This is the strip that takes the knocks at the very front of a disc-shaped underwater vehicle, against a ship's side at up to 0.4 m/s. It also hides the screws that hold the hull's two shells together, so it must come off by hand, whole, and go back on.

- Rim: arc of radius 150 mm about a circle of radius 592; shells 9 mm thick, with a 2 mm joint at mid-height.
- Holes: 10 mm, square to the rim, in two rows 20 degrees above and below mid-height; seven per row at 10.5 degree pitch, centred on the bow.
- Screws to cover: 15 and 21 degrees each side of the bow, 11 above mid-height.
- Neighbours: an oval cover each side, centred 519 from the middle, 95 half wide and 91 half high as seen from ahead; keep 3 clear.
- Sea water, sun and ozone. Six a year.

EPDM stands sun, ozone and sea water, and it lets the fastening be part of the strip. The fender is compression moulded, 8 mm thick and 130 mm high at its face (134 at its back), to the rim's own curve, so that it lies flat without being stretched.

Fourteen studs on its back fill the 10 mm holes. Behind the 9 mm shell each has a barb of 13 mm, with a cone down to 8 mm that leads it in. A pull folds the barb through the hole, and the same give lets the studs strip out of the mould without slides. One row holds in each shell, so the strip bridges the joint.

The ends are hollowed to follow the oval covers at 3 mm. The upper and lower edges lean by about 11 degrees, so they meet the skin at a slope and not squarely.

CAD program (build123d, mm):

```python
"""Bow fender."""

import math
from collections import namedtuple
from build123d import *
from build123d import SkipClean

UP = (0, 0, 1)
DOWN = (0, 0, -1)
AFT = (1, 0, 0)
STARBOARD = (0, 1, 0)
SIDES = (-1, 1)
COARSE = {3: 0.5, 4: 0.7, 5: 0.8, 6: 1, 8: 1.25, 10: 1.5, 12: 1.75, 14: 2, 16: 2, 20: 2.5}  # ISO 261
Bore = namedtuple("Bore", "at d depth along thread pitch sink cone flat ream clear", defaults=(DOWN, 0, 0, None, 0, False, False, 0))


def polar(r, angle):
    return r * math.cos(math.radians(angle)), r * math.sin(math.radians(angle))


def tan(angle):
    return math.tan(math.radians(angle))


def circle_of(r, count, z, first=0):
    return [(*polar(r, first + 360 * k / count), z) for k in range(count)]


RIM_AT, RIM_R = 592, 150  # the rim is an arc of RIM_R about a circle of RIM_AT
DECK_Z, SLOPE, CROWN_R = 236, 20, 80
WALL = 9
POD_Y, POD_R = 530, 150
SOCKET_LIP, SOCKET_END, SOCKET_BLEND = 6, 345, 48  # the hull ends in a lip on each barrel where it would be faired in
SOCKET_INBOARD_X, SOCKET_SWEEP, SOCKET_LEAN = 530, 2.2, 30  # the lip sweeps aft toward the hull's middle
COVER_Y = 519
COVER_HALF = (95, 91)
COVER_GAP = 2
COVER_ANGLE = 134
FENDER_T, FENDER_HALF, FENDER_END = 8, 65, 307
BUTTON_D, BUTTON_BARB, BUTTON_HEAD, BUTTON_RISE, BUTTON_PITCH = 10, 1.5, 2.5, 20, (8, 10.5)  # rise and pitch (side, bow) in degrees
BOW_BUTTONS = [180 + k * BUTTON_PITCH[1] for k in range(-3, 4)]


def rim_buttons(angles, row):
    """Holes square to the rim; row 1 is in the upper shell, -1 in the lower."""
    r, z = polar(1, row * BUTTON_RISE)
    return [Bore((*polar(RIM_AT + RIM_R * r, a), RIM_R * z), BUTTON_D, WALL + 1, (*polar(-r, a), -z), flat=True) for a in angles]


def profile(points, grooves=()):
    """Half the section of a round piece, in the plane XZ."""
    with BuildSketch(Plane.XZ) as sketch:
        with BuildLine():
            for a, b in zip(points, [*points[1:], points[0]]):
                if len(b) == 3:
                    RadiusArc(a[:2], b[:2], b[2])
                else:
                    Line(a[:2], b)
        make_face()
        for g in grooves:
            with BuildLine():
                Polyline((g.floor, g.z0), (g.mouth, g.z0 - g.flare[0]), (g.mouth, g.z1 + g.flare[1]), (g.floor, g.z1), close=True)
            make_face(mode=Mode.SUBTRACT)
    return sketch.sketch


def outline(corners):
    """A face through corners (x, y) or (x, y, corner radius)."""
    if sum(a[0] * b[1] - b[0] * a[1] for a, b in zip(corners, [*corners[1:], corners[0]])) < 0:
        corners = corners[::-1]
    with BuildSketch() as sketch:
        Polygon(*[c[:2] for c in corners], align=None)
        for c in corners:
            if c[2:] and c[2]:
                fillet(sketch.vertices().sort_by_distance((*c[:2], 0))[0], c[2])
    return sketch.sketch


def drill_size(hole):
    return round(hole.d - (hole.pitch or COARSE[hole.d]) + 0.001, 1) if hole.thread else hole.d


def drills(holes):
    """What drills, taps and sinks take out."""
    cutters = []
    for h in holes:
        r, core = h.d / 2, drill_size(h) / 2
        if h.sink:
            points = [(h.sink[0] / 2, -h.clear), (h.sink[0] / 2, h.sink[1]), (r, h.sink[1])]
        elif h.cone:
            points = [(h.cone / 2 + h.clear, -h.clear), (r, h.cone / 2 - r)]
        else:
            points = [(r, -h.clear)]
        points += [(r, h.thread), (core, h.thread)] if h.thread else []
        points += [(core, h.depth), (0, h.depth + (0 if h.flat else core * tan(31))), (0, -h.clear)]
        mouth = Plane(h.at, z_dir=h.along) if h.along[2] else Plane(h.at, UP, h.along)
        cutters.append(mouth * Solid.revolve(profile(points).face(), 360, Axis.Z))
    return cutters


def turned(points, grooves=(), holes=()):
    """A round piece with its grooves and holes."""
    with BuildPart() as piece:
        revolve(profile(points, grooves), Axis.Z)
        if holes:
            add(drills(holes), mode=Mode.SUBTRACT)
    return piece.part


def crease(part, *bodies):
    """The edges of a part along which these bodies meet."""
    return [e for e in part.edges() if all(min(s.distance_to(e @ 0.43) for s in b.shells()) < 0.01 for b in bodies)]


def saucer(inset=0):
    r, top = RIM_R - inset, DECK_Z - inset
    dx, dz = polar(r, 90 - SLOPE)
    knee = RIM_AT + dx - (top - dz) / tan(SLOPE)
    with BuildPart() as lens:
        with BuildSketch(Plane.XZ) as half:
            with BuildLine():
                Polyline((RIM_AT + dx, dz), (knee, top), (0, top), (0, -top), (knee, -top), (RIM_AT + dx, -dz))
                ThreePointArc((RIM_AT + dx, -dz), (RIM_AT + r, 0), (RIM_AT + dx, dz))
            make_face()
            fillet([v for v in half.vertices() if abs(v.X - knee) < 0.01], CROWN_R - inset)
        revolve(axis=Axis.Z)
    return lens.part


def pod_sockets(inset):
    """The two collars, port and starboard, out of which the barrels of the propeller pods come."""
    with BuildPart() as sockets:
        with BuildSketch(Plane.YZ.offset(50)):
            with Locations((POD_Y, 0)):
                Circle(POD_R + SOCKET_LIP - inset)
        extrude(amount=650)
        with BuildPart(mode=Mode.SUBTRACT):
            with BuildSketch(Plane((0, POD_Y, 0), AFT, (0, *polar(1, 90 + SOCKET_LEAN)))):
                turn = (SOCKET_INBOARD_X - SOCKET_END) / SOCKET_SWEEP
                add(outline([(SOCKET_END, 200), (SOCKET_END, turn), (SOCKET_INBOARD_X + 200 * SOCKET_SWEEP, -200), (1000, 200)]))
            extrude(amount=250, both=True)
            split(bisect_by=Plane.XY)
            mirror(about=Plane.XY)
        mirror(about=Plane.XZ)
    return sockets.part


def blended_saucer(inset=0):
    with BuildPart() as body:
        add(saucer(inset))
        add(pod_sockets(inset))
        barrels = [Solid.make_cylinder(POD_R + SOCKET_LIP - inset, 1000, Plane((0, s * POD_Y, 0), STARBOARD, AFT)) for s in SIDES]
        fillet([e for barrel in barrels for e in crease(body.part, saucer(inset), barrel)], SOCKET_BLEND + inset)
    return body.part


def cover_cutter(side, grow):
    """A bow opening: nearly round as seen from ahead, with its edge square to the skin."""
    plane = Plane((0, 0, 0), (*polar(1, side * COVER_ANGLE + 90), 0), (*polar(1, side * COVER_ANGLE), 0))
    rim = []
    for u, v, _ in circle_of(1, 16, 0, 90):
        y, z = COVER_Y + u * (COVER_HALF[0] + grow), v * (COVER_HALF[1] + grow)
        r = RIM_AT + math.sqrt(RIM_R ** 2 - z ** 2)
        rim.append(tuple(plane.to_local_coords(Vector(-math.sqrt(r ** 2 - y ** 2), side * y, z)))[:2])
    with BuildPart() as cutter:
        with BuildSketch(plane.offset(RIM_AT)):
            with BuildLine():
                loop = Spline(*rim, periodic=True, mode=Mode.PRIVATE)
                add([loop.trim(0, 0.5), loop.trim(0.5, 1)])
            make_face()
        extrude(amount=200, dir=plane.z_dir)
    return cutter.part


def fender_band():
    with BuildPart() as band:
        add(blended_saucer(-FENDER_T))
        add(blended_saucer(), mode=Mode.SUBTRACT)
        edge_r = RIM_AT + math.sqrt((RIM_R + FENDER_T) ** 2 - FENDER_HALF ** 2)
        bevel = [(edge_r + 30, FENDER_HALF - 6), (edge_r - 30, FENDER_HALF + 6), (0, FENDER_HALF + 6)]
        revolve(profile([*[(r, -z) for r, z in bevel[::-1]], *bevel]), Axis.Z, mode=Mode.INTERSECT)
        split(bisect_by=Plane.YZ.offset(FENDER_END), keep=Keep.BOTTOM)
    return band.part


def fender_lengths():
    """Port, bow and starboard."""
    with BuildPart() as lengths:
        add(fender_band())
        add([cover_cutter(s, COVER_GAP + 1) for s in SIDES], mode=Mode.SUBTRACT)
    return lengths.solids().sort_by(Axis.Y)


def buttons(holes):
    """The fender's studs: each has a barb behind the shell, and a cone to lead it in."""
    r = BUTTON_D / 2
    return [Plane(h.at, z_dir=h.along) * turned([(0, -2), (r, -2), (r, wall), (r + BUTTON_BARB, wall), (r + BUTTON_BARB, wall + 0.8), (r - 1, wall + BUTTON_HEAD), (0, wall + BUTTON_HEAD)])
            for h, wall in [(h, h.depth - 1) for h in holes]]


with BuildPart() as fender, SkipClean():
    add(fender_lengths()[1])
    add(buttons([h for row in SIDES for h in rim_buttons(BOW_BUTTONS, row)]))

result = fender.part
```
